- Holds two charging bars at a mobile robot's tail, where dock contacts press on them. The battery keeps the bars dead until the robot is in the dock.
- Distances are back from the robot's centre, heights from the deck.
- Bars: copper, 52 x 10 x 2 mm, centred at heights 55 and 70, each on two M4 studs 18 mm either side of the middle. Nuts go on from inside.
- 27 V, 23 A; dock push up to 100 N on either bar.
- Body skin: 220 back. Its opening is 70.8 wide at top and bottom and up to about 74 between, from height 44.6 to 80.4, corners about R6. At the posts' tops the inside of the body's wall is an arc of R215.8 about the robot's centre.
- Two posts with M4 threads: 198 back, 46 either side, tops at height 52; screws come from above.
- Chassis edge: 202.6 back, 18 wide, heights 60 to 63.
- Fingers and parcels must not brush the bars. Tool without sliding cores; 3,000 a year.

A loose contact at 23 A gets hot, so the material is a flame-retardant nylon, with glass fibre for the dock's push.

The block is a pocket 70 wide and 35 high. Its 2.5 mm back wall stands at 203, so the bars' faces lie about 12 mm behind the skin. That keeps off what brushes past, but a finger pushed into the 65 x 30 mm mouth still reaches them. 27 V gives a dry finger no shock, but a ring across the 5 mm between live bars would burn it: against that there is only the battery's switch. After 0.4 mm of give, the wall rests on the chassis edge.

Two ears, 4 mm thick, lie on the posts. A push on the upper bar acts 16 mm above them and twists each with 0.8 N m. Their roots of 8.7 x 4 mm then see about 23 MPa of shear, and R0.8 corners ease it.

The mould opens fore and aft. The ears' screw holes are therefore slots, open toward the robot's middle, and draft runs both ways from the back wall's plane. No sliding core is needed.

The part in OpenSCAD (millimetres):

```openscad
// Charge block.

$fn = 96;

CLEAR_4 = 4.5;  // ISO 273 clearance hole
BODY_R = 220;  // the ends are arcs about the turning centre
WAIST_Z = 40;
TOP_Z = 118;
WALL = 3;
DRAFT = 1;
INSIDE_R = WALL / 2;
PORT_HALF = 35;
PORT_Z = [45, 80];
PORT_R = 6;
PORT_X = -203;
PORT_WALL = 2.5;
PORT_SCREW = [-198, 46];
back = -212;  // an ear's back edge follows the inside of the body's wall
tip_back = -208.5;
front = -192;
tip = 54;
EAR_Z = PORT_Z[0] + PORT_R + 1;
EAR_T = 4;
EAR_R = 0.8;
EAR_DRAFT = 0.6;
BAR_Z = [70, 55];
STUD_Y = [18, -18];

depth = BODY_R + 1 + PORT_X;  // from the block's face to just past the body's skin
eps = 0.1;

function arc(centre, r, a0, a1, n = 24) =
    [for (i = [0:n]) let (a = a0 + (a1 - a0) * i / n) centre + r * [cos(a), sin(a)]];

// The body skin's outer form at its tail end.
module hood() {
    cylinder(h = TOP_Z, r1 = BODY_R + WAIST_Z * tan(DRAFT),
             r2 = BODY_R - (TOP_Z - WAIST_Z) * tan(DRAFT), $fn = 720);
}

// The charge block's outline: a hull over its four corners, which point to the tail.
module port_prism() {
    hull()
        for (y = [-1, 1] * (PORT_HALF - PORT_R), z = [PORT_Z[0] + PORT_R, PORT_Z[1] - PORT_R])
            translate([PORT_X, y, z]) rotate([0, -90, 0]) children();
}

// The pocket grows toward the tail and has a rounded floor.
module pocket() {
    r = PORT_R - PORT_WALL - 0.3;
    z = PORT_WALL + INSIDE_R;
    centre = [r + z * tan(DRAFT) - INSIDE_R / cos(DRAFT), z];
    port_prism()
        rotate_extrude()
            polygon(concat(
                [[0, PORT_WALL]],
                arc(centre, INSIDE_R, -90, -DRAFT),
                [[r + depth * tan(DRAFT), depth], [0, depth]]));
}

module ear() {
    // draft both ways from the parting
    thinner = [for (x = [back, PORT_X, front]) [x, abs(x - PORT_X) * tan(EAR_DRAFT)]];
    intersection() {
        translate([0, 0, EAR_Z - 1])
            linear_extrude(EAR_T + 2)
                difference() {
                    polygon([[back, PORT_HALF - 2], [front, PORT_HALF - 1], [front, tip - 1],
                             [PORT_X, tip], [tip_back, tip - 1]]);
                    translate(PORT_SCREW)
                        hull() {
                            circle(d = CLEAR_4);
                            translate([10, 0]) circle(CLEAR_4 / 2 + 0.2);
                        }
                }
        rotate([90, 0, 0])
            linear_extrude(2 * (tip + 1), center = true)
                polygon(concat(
                    [for (p = thinner) [p[0], EAR_Z + p[1]]],
                    [for (i = [2:-1:0]) [thinner[i][0], EAR_Z + EAR_T - thinner[i][1]]]));
    }
}

// The fillets where an ear's root meets the block's side: above, below and behind.
module ear_fillet() {
    run = tip_back - back;
    rise = tip - 1 - (PORT_HALF - 2);
    slope = run / rise;
    // where the ear's back edge meets the side, measured along the side
    meet = (back + slope * (2 - PORT_X * tan(DRAFT))) / (1 - slope * tan(DRAFT));
    corner = (meet - PORT_X) / cos(DRAFT);
    lean = atan2(rise, run) - DRAFT;
    toe = corner - EAR_R / tan((180 - lean) / 2);

    difference() {
        translate([PORT_X, PORT_HALF, EAR_Z + EAR_T / 2])
            rotate([0, 0, DRAFT])
                difference() {
                    linear_extrude(EAR_T + 2 * EAR_R + 1, center = true)
                        polygon(concat(
                            [[toe, -0.5]],
                            arc([toe, EAR_R], EAR_R, -90, lean - 90),
                            [[corner + EAR_R, 1], [1, 1], [1, -0.5]]));
                    for (m = [0, 1])
                        mirror([0, 0, m])
                            translate([0, 0, EAR_T / 2])
                                rotate([0, -EAR_DRAFT, 0])
                                    rotate([90, 0, 90])
                                        linear_extrude(30, center = true)
                                            polygon(concat(
                                                [[-1, EAR_R]],
                                                arc([EAR_R, EAR_R], EAR_R, 180, 270),
                                                [[EAR_R, -1], [3, -1], [3, 3], [-1, 3]]));
                }
        translate([PORT_X, 0, 0]) cube(100);
    }
}

difference() {
    union() {
        intersection() {
            port_prism()
                cylinder(h = depth, r1 = PORT_R, r2 = PORT_R - depth * tan(DRAFT));
            hood();
        }
        for (m = [0, 1])
            mirror([0, m, 0]) {
                ear();
                ear_fillet();
            }
    }
    pocket();
    for (y = STUD_Y, z = BAR_Z)
        translate([PORT_X + eps, y, z])
            rotate([0, -90, 0])
                cylinder(h = PORT_WALL + 2 * eps, d = CLEAR_4);
}
```
